A generator set of up to 4.5 t hangs from one eye on top of a folded steel beam. Two ribs inside the beam are to carry the pull into its sides. Datum: the beam's top face, under the middle of the eye.

- Beam: a channel open below, 8 mm thick, 146 wide inside, its sides ending 140 down. The inside bend radius is 18.
- Eye: a plate 20 thick and 260 long, welded along the middle of the top face.
- The ribs stand across the beam, 90 each side of the datum.
- Load: 44 kN upward on the eye, doubled when snatched.
- Outdoors; 800 a year.

Without ribs the eye pulls on the middle of an 8 mm web. Even with built-in edges, 44,000 / 260 x 146 / 8 / 10.7 gives 290 MPa, and a snatched lift would take it far past yield.

Each rib is a flat plate, laser-cut from 8 mm S355 like the beam's own stock, and welded to web and sides. It fills the 146 mm width and is 112 deep, ending 20 mm above the beam's lower edges.

Half the load, 22 kN, bends it as a short beam: 22,000 x 146 / 4 over 16,700 mm³ is 48 MPa, or 96 when snatched. Each side seam is 90 mm long, and the rib's mean shear there is 15 MPa.

Both upper corners are cut off by 22 mm. They clear the beam's 18 mm bend, so the rib seats on the flats.

CAD program (FreeCAD, mm):

```python
"""Arch rib."""

import FreeCAD as App
import Part
from FreeCAD import Vector

ARCH_T = 6
ARCH_HALF = 105
ARCH_BEAM_H = 140
ARCH_BEAM_T = 8
ARCH_BEAM_HALF = ARCH_HALF - 4 * ARCH_T


def make_arch_rib():
    """Takes the lifting eye's pull into the beam's sides. z = 0 is the beam's top face; x = 0 is the middle of the rib's thickness, 90 along the beam from the datum"""
    half, snipe = ARCH_BEAM_HALF - ARCH_BEAM_T, 22
    side = [(half - snipe, -ARCH_BEAM_T), (half, -ARCH_BEAM_T - snipe), (half, 20 - ARCH_BEAM_H)]
    outline = side + [(-y, z) for y, z in reversed(side)]
    points = [Vector(-ARCH_BEAM_T / 2, y, z) for y, z in outline]
    face = Part.Face(Part.makePolygon(points + points[:1]))
    return face.extrude(Vector(ARCH_BEAM_T, 0, 0))


result = make_arch_rib()
Part.show(result)
```
